A joint reducer has two of these shafts side by side; each takes torque from a gear and moves two discs in opposite orbits. We need 10,000 a year. Heights are from the unit's rear face; the shaft must stay between 2 and 64.

Tapered bearings of 12 bore fill 11 to 21 and 41 to 51, each with a 1 mm washer on its inner side. Between 22 and 40 run two needle sets, 20 inside and 8.6 wide, centred at 26.5 and 35.5. Throw is 0.9, the front one at 36 degrees from the line through both shafts, the rear one opposite.

The gear's hub lies from 56 to 61. Its bore is a ten-tooth spline to JIS D 2001, of module 1 and 20 degrees pressure angle, 10 by 12.2, with one space only 5.55 from the axis, at 90 degrees. It goes on from the front and must come off for repair.

An eccentric takes 13.5 kN in a collision, and the gear brings 10.3 N m. Both shafts must be in step within 0.05 degrees.

The eccentrics are raceways, so the steel is 16MnCr5, turned from bar, carburised and ground. The spline stays soft, which keeps it from distorting.

The worst section is the journal at the eccentric's shoulder. If one bearing took all 13.5 kN at its middle, 6 mm away, a 12 mm journal would see about 480 MPa. A 0.5 mm fillet eases the corner. The journals are 12.01, a light press in the bearings.

Timing starts from a flat milled at the rear end, 4 mm from the axis. Spline and both eccentrics are cut from it. One spline tooth is topped at 5.45, so it alone enters the gear's shallow space; the others stand at 5.9.

The hob runs out in a neck of 9.4 mm, where 10.3 N m gives only 63 MPa in torsion. Two circlip grooves hold the gear on either side. A centre in each end carries the shaft for grinding.

The part in CadQuery (millimetres):

```python
"""Crankshaft."""

from math import acos, cos, degrees, pi, radians, sin, tan
import cadquery as cq

BAND_TOP = 40  # the eccentrics fill the band from BAND_BOTTOM to here
BAND_BOTTOM = 22
BAND_MIDDLE = (BAND_BOTTOM + BAND_TOP) / 2
LEAD_IN = 0.5
EDGE = 0.3
LIGHT_PRESS = 0.01  # interference of the journals in their bearings
THROW = 0.9
CRANK_TOP = 63.5
CRANK_BOTTOM = 8
JOURNAL_D = 12
JOURNAL_TOP = 48.5
JOURNAL_FILLET = 0.5
ECCENTRIC_D = 20
CENTRE_HOLE_D = 3.2
CENTRE_DRILL = 1.6
CENTRE_DEPTH = 3
INDEX_FLAT = 4
INDEX_FLAT_L = 3
MASTER_TOOTH = 5.45  # this tooth is topped; only it enters the hub's shallow space, so a gear goes on in one position
THROW_ANGLE = 36  # of the front eccentric from +X
PRESSURE_ANGLE = 20
GEAR_W = 5.5
GEAR_BOTTOM = 56
HUB_RECESS = 0.5
SPLINE_MODULE = 1
SPLINE_TEETH = 10
SPLINE_SHIFT = 1.05  # a full-depth hob, set out and thinned, gives the standard's root of 9.6
SPLINE_THINNING = 0.18
SPLINE_D = 11.8
SPLINE_START = 54
NECK_D = 9.4  # the hob runs out in it
NECK_BOTTOM = 51.2
SPLINE_PLAY = 0.02  # a sliding fit: the shaft's spline stays soft, and hubs are sorted to it after the quench, for 0.01 to 0.02
HUB_MAJOR_D = 12.2
CLIP_GROOVE_D = SPLINE_D - 0.5  # the standard's depth, taken from the spline's tips
CLIP_GROOVE_W = 1.1
UPPER_CLIP = GEAR_BOTTOM + GEAR_W - HUB_RECESS
LOWER_GROOVE = GEAR_BOTTOM - CLIP_GROOVE_W
BEYOND_Y = (True, False, False)


def polar(r, angle):
    return r * cos(radians(angle)), r * sin(radians(angle))


FRONT_THROW, REAR_THROW = polar(THROW, THROW_ANGLE), polar(-THROW, THROW_ANGLE)


def revolved(points):
    """The solid of the (radius, height) points, revolved about Z."""
    return cq.Workplane("XZ").polyline(points).close().revolve(360, (0, 0, 0), (0, 1, 0))


def centre_hole():
    """A 60 degree centre, going up from the origin."""
    drill_r = CENTRE_DRILL / 2
    return revolved([
        (0, 0), (CENTRE_HOLE_D / 2, 0), (drill_r, (CENTRE_HOLE_D - CENTRE_DRILL) / 2 / tan(radians(30))),
        (drill_r, CENTRE_DEPTH), (0, CENTRE_DEPTH + drill_r / tan(radians(118 / 2)))])


def half_tooth(r, module, teeth, shift, backlash):
    """Half the angle that an involute tooth covers at radius r."""
    alpha = radians(PRESSURE_ANGLE)
    base_r = module * teeth / 2 * cos(alpha)
    roll = acos(min(base_r / r, 1))
    thickness = module * (pi / 2 + 2 * shift * tan(alpha)) - backlash
    return degrees(thickness / (module * teeth) + tan(alpha) - alpha - tan(roll) + roll)


def toothed(module, teeth, shift, tip_d, backlash):
    """An involute outline with a tooth on +X."""
    root_r = module * (teeth / 2 + shift - 1.25)
    radii = [root_r + (tip_d / 2 - root_r) * (k / 5) ** 1.5 for k in range(6)]
    flank = [(r, half_tooth(r, module, teeth, shift, backlash)) for r in radii]
    pitch, foot = 360 / teeth, flank[0][1]
    outline = cq.Workplane("XY").moveTo(*polar(root_r, -foot))
    for k in range(teeth):
        middle = k * pitch
        outline = (
            outline
            .spline([polar(r, middle - angle) for r, angle in flank[1:]], includeCurrent=True)
            .threePointArc(polar(tip_d / 2, middle), polar(tip_d / 2, middle + flank[-1][1]))
            .spline([polar(r, middle + angle) for r, angle in flank[-2::-1]], includeCurrent=True)
            .threePointArc(polar(root_r, middle + pitch / 2), polar(root_r, middle + pitch - foot))
        )
    return outline.close()


journal, tip, groove = (JOURNAL_D + LIGHT_PRESS) / 2, SPLINE_D / 2, CLIP_GROOVE_D / 2
crank = revolved([
    (0, CRANK_BOTTOM), (journal - LEAD_IN, CRANK_BOTTOM), (journal, CRANK_BOTTOM + LEAD_IN), (journal, JOURNAL_TOP),
    (NECK_D / 2, NECK_BOTTOM), (NECK_D / 2, SPLINE_START), (tip, SPLINE_START),
    (tip, LOWER_GROOVE), (groove, LOWER_GROOVE), (groove, GEAR_BOTTOM), (tip, GEAR_BOTTOM),
    (tip, UPPER_CLIP), (groove, UPPER_CLIP), (groove, UPPER_CLIP + CLIP_GROOVE_W), (tip, UPPER_CLIP + CLIP_GROOVE_W),
    (tip, CRANK_TOP - EDGE), (tip - EDGE, CRANK_TOP), (0, CRANK_TOP)])

# eccentrics
for throw, bottom, shoulder in ((FRONT_THROW, BAND_MIDDLE, ">Z"), (REAR_THROW, BAND_BOTTOM, "<Z")):
    eccentric = (
        cq.Workplane("XY", origin=(*throw, bottom))
        .circle(ECCENTRIC_D / 2)
        .extrude(BAND_TOP - BAND_MIDDLE)
        .faces(shoulder).edges().chamfer(EDGE)
    )
    crank = crank.union(eccentric)
crank = (
    crank.edges("%CIRCLE")
    .filter(lambda e: abs(e.radius() - journal) < 0.001 and BAND_BOTTOM - 0.01 < e.Center().z < BAND_TOP + 0.01)
    .fillet(JOURNAL_FILLET)
)

# spline
spline_l = CRANK_TOP - SPLINE_START
spline = (
    toothed(SPLINE_MODULE, SPLINE_TEETH, SPLINE_SHIFT, HUB_MAJOR_D, SPLINE_THINNING + SPLINE_PLAY)
    .extrude(spline_l)
    .rotate((0, 0, 0), (0, 0, 1), 180 / SPLINE_TEETH)
)
spaces = cq.Workplane("XY").circle(JOURNAL_D).extrude(spline_l).cut(spline)
crank = crank.cut(spaces.translate((0, 0, SPLINE_START)))

# master tooth
crank = crank.cut(
    cq.Workplane("XY", origin=(0, MASTER_TOOTH, SPLINE_START)).box(JOURNAL_D, JOURNAL_D, spline_l, centered=BEYOND_Y))

# index flat
crank = crank.cut(
    cq.Workplane("XY", origin=(0, INDEX_FLAT, CRANK_BOTTOM)).box(JOURNAL_D, JOURNAL_D, INDEX_FLAT_L, centered=BEYOND_Y))

crank = crank.cut(centre_hole().rotate((0, 0, 0), (1, 0, 0), 180).translate((0, 0, CRANK_TOP)))
crank = crank.cut(centre_hole().translate((0, 0, CRANK_BOTTOM)))

result = crank
```
